Design the pivot for a pair of load rollers in the leg of a pallet truck. The leg is 120 mm wide over two 15 mm steel side plates with 25 mm reamed holes in line. Between them, two 8 mm rocker plates, also bored 25, stand with their outer faces 43.5 from the leg's middle and rock ±8°. The leg carries 9 kN. Pallet runners pass 50 mm outside it and a fork 30 mm inside it, so little may stand out on either side. It must go in from the outside after the leg is welded and painted, and come out again for a change of rollers. Yearly need: 200.

The pin spans four plates and must neither turn nor creep out, so it has a head, a press land and a circlip. It is turned from C45 bar in one run (head, shank and groove, then parted off) and zinc-plated.

Each rocker passes 4.5 kN to its side plate over 13 mm, centre to centre. That is 58 N·m, or 38 MPa in a 25 mm pin.

The land under the head is 25.04 in diameter and 14 long, and grips the outer side plate. The rest is 24.95, so it slides through the other holes and the rockers turn on it. The head is 33 across and only 4 high, and the far end stands 7 out of the leg, well clear of runner and fork. The groove for a 25 mm circlip starts 122 from the head, which leaves 2 mm for weld and paint.

CAD program (CadQuery, mm):

```python
"""Bogie pin."""

import cadquery as cq

LEG_W = 120
LEG_WALL = 15
BOGIE_PIN_D = 25
CIRCLIPS = {25: (23.9, 1.2)}  # groove diameter, thickness
PRESS = 0.04
RUN = 0.05


def groove(r, d, z):
    floor, width = CIRCLIPS[d][0] / 2, CIRCLIPS[d][1] + 0.1
    return [(r, z), (floor, z), (floor, z + width), (r, z + width)]


def pin_outline(d, wall, grip):
    """A headed pin with a running shank; the land under its head is pressed into the first plate."""
    r, land = (d - RUN) / 2, (d + PRESS) / 2
    return [(d / 2 + 3, -4), (d / 2 + 4, -3), (d / 2 + 4, 0), (land, 0), (land, wall - 1), (r, wall), *groove(r, d, grip), (r, grip + 4), (r - 1, grip + 5)]


WELD_PLAY = 2  # the circlips stand clear of welded and painted widths
BOGIE_GRIP = LEG_W + WELD_PLAY
BOGIE_PIN = pin_outline(BOGIE_PIN_D, LEG_WALL, BOGIE_GRIP)


def turned(outer):
    """A body of revolution about z, from an outline of (radius, z)."""
    axis = [(0, outer[-1][1]), (0, outer[0][1])]
    return cq.Workplane("XZ").polyline(outer + axis).close().revolve(360, (0, 0), (0, 1))


def make_bogie_pin():
    return turned(BOGIE_PIN)


result = make_bogie_pin()
```
